This gear takes the drive from a pool robot's gearmotor to its front wheel. Measure along the shaft from its end, outward positive.

From -13 to 0 the shaft is 9.84 mm across with two flats 7.84 mm apart, and it has an M4 thread in its end. A plain bearing with a bore of 15.4 to 15.6 mm surrounds it from -12.4 to -2.1 and should take the tooth load. The wheel has an internal ring of 56 teeth, module 2, 20 degrees, profile shift +0.3, from -1.5 to +17.9, where its web begins. The centres are 44 mm apart.

Torque is 1.5 N m, 3 N m at stall, at 135 rpm both ways, in pool water without grease. The wheel is pushed on along its axle, over your teeth, without a view of them. We need 40,000 a year.

A centre distance of 44 mm with 56 teeth of module 2 leaves 56 - 44 = 12 teeth. At stall they carry 3 / 0.012 = 250 N.

Moulded acetal runs wet without grease and gives teeth, hub and flats in one shot. The teeth are 16.4 mm long and stop 1.5 mm short of the wheel's web. Their last 1.5 mm is pointed, so the unseen ring slides into mesh.

The corners at the tooth roots have a radius of 0.5 mm, because sharp ones would be too weak. At stall one tooth may carry 3 / 0.0145 = 207 N at its tip, 4.4 mm above a root 3.2 mm thick and about 15 mm long: 6 x 207 x 4.4 / (15 x 3.2²) = 36 MPa. A sharp corner would nearly double this, to about acetal's yield of 65 MPa. With the radius the corner raises it only about 1.4 times, to 1.4 x 36 = 50 MPa, and the root still clears the ring's teeth.

The hub is 15.4 mm across at the teeth and tapers slightly for draft, as the bearing does, which leaves about 0.12 mm a side. The load thus goes into the bearing right behind the teeth. Two flats inside the hub take the torque.

A 3 mm web closes the bore at the shaft's end, and an M4 screw through it holds the gear on. The 15 mm recess outside the web sinks the screw's head and leaves about 2.5 mm of wall under the tooth roots, close to the hub's wall, so the piece cools evenly.

The model, in CadQuery:

```python
"""Pinion. z points outward along the shaft, whose end (the brief's zero) lies at z = 171."""

from math import acos, cos, degrees, pi, radians, sin, tan
import cadquery as cq

DRAFT = 0.7
SCREW_CLEARANCE = 4.6  # clearance hole of the 4.2 thread-forming screw
MODULE = 2
PINION_TEETH = 12
SHIFT = 0.3
BACKLASH = 0.3
ROOT_BEND = 0.5  # radius in the corners of the tooth roots; sharp ones would reach the yield stress at stall
PINION_IN, PINION_SEAT, PINION_WEB, PINION_OUT, PINION_HUB = 158, 171, 174, 187.4, 15.4
SHAFT_D, SHAFT_FLAT = 10, 4  # two flats, each this far from the axis


def peg(d, z0, z1, draft=DRAFT, lead=0):
    """A round boss or core pin, d across at z0, with a lead-in chamfer at z1."""
    r, way = d / 2 - abs(z1 - z0) * tan(radians(draft)), 1 if z1 > z0 else -1
    tip = [(r, z1 - way * lead), (r - lead, z1)] if lead else [(r, z1)]
    profile = [(0, z0), (d / 2, z0), *tip, (0, z1)]
    return cq.Workplane("XZ").polyline(profile).close().revolve(360, (0, 0, 0), (0, 1, 0))


def polar(r, angle):
    return cq.Vector(r * cos(radians(angle)), r * sin(radians(angle)), 0)


def gear_outline(module, teeth, z, shift, thin, tip, root, bend):
    """Involute teeth of 20 degrees, one of them on +x; thin is taken off each tooth's thickness.
    bend is the radius in the root's corners, for roots that lie well inside the base circle."""
    pitch = module * teeth / 2
    base = pitch * cos(radians(20))

    def involute(r):
        angle = acos(min(base / r, 1))
        return tan(angle) - angle

    def half(r):
        thickness = module * (pi / 2 + 2 * shift * tan(radians(20))) - thin
        return degrees(thickness / (2 * pitch) + involute(pitch) - involute(r))

    foot, middle = half(base), 0.55 * base + 0.45 * tip
    corner = radians(45 + 90 / teeth - foot / 2)  # half the angle between a tooth's foot and the ground beside it
    reach = bend / tan(corner)
    step = 360 / teeth

    start = polar(root + reach, -foot)
    wire = cq.Workplane("XY", origin=(0, 0, z)).moveTo(start.x, start.y)
    for k in range(teeth):
        a = k * step
        rise, fall = ([polar(r, a + s * half(r)) for r in (base, middle, tip)] for s in (-1, 1))
        angles = (a + foot, a + step - foot)
        feet = [polar(root, b) for b in angles]
        tops = [polar(root + reach, b) for b in angles]  # upper ends of the bends
        along = (feet[1] - feet[0]).normalized() * reach
        ground = [feet[0] + along, feet[1] - along]
        mids = [
            p + (t - p + g - p).normalized() * (bend / sin(corner) - bend)
            for p, t, g in zip(feet, tops, ground)
        ]
        wire = (
            wire.lineTo(rise[0].x, rise[0].y)
            .threePointArc(rise[1], rise[2])
            .lineTo(fall[2].x, fall[2].y)
            .threePointArc(fall[1], fall[0])
            .lineTo(tops[0].x, tops[0].y)
            .threePointArc(mids[0], ground[0])
            .lineTo(ground[1].x, ground[1].y)
            .threePointArc(mids[1], tops[1])
        )
    return wire.close().val()


def d_shaft(d, flat, z0, z1, draft):
    """A round with two opposite flats, on +x and -x."""
    flats = cq.Workplane("XY", origin=(0, 0, z0)).rect(2 * flat, 2 * d).extrude(z1 - z0, taper=draft)
    return peg(d, z0, z1, draft).intersect(flats)


def pinion_teeth():
    """Their outer ends are pointed, so that the ring gear finds its mesh as it is pushed on."""

    def section(z, less, point=0):
        return gear_outline(
            MODULE,
            PINION_TEETH,
            z,
            SHIFT,
            BACKLASH / 2 + 2 * less + point,
            tip=MODULE * (PINION_TEETH / 2 + 0.95 + SHIFT) - less - point,
            root=MODULE * (PINION_TEETH / 2 - 1.25 + SHIFT) - less,
            bend=ROOT_BEND,
        )

    sections = [section(PINION_SEAT, 0), section(PINION_OUT - 1.5, 0.15), section(PINION_OUT, 0.17, 1.5)]
    return cq.Workplane(obj=cq.Solid.makeLoft(sections, True))


screw_hole = (
    cq.Workplane("XY", origin=(0, 0, PINION_SEAT - 1))
    .circle(SCREW_CLEARANCE / 2)
    .extrude(PINION_WEB - PINION_SEAT + 2)
)

result = (
    pinion_teeth()
    .union(peg(PINION_HUB, PINION_SEAT, PINION_IN, draft=0.55, lead=0.5))
    .cut(d_shaft(SHAFT_D + 0.1, SHAFT_FLAT + 0.05, PINION_IN, PINION_SEAT, 0.5))
    .cut(peg(15, PINION_OUT, PINION_WEB))
    .cut(screw_hole)
)
```
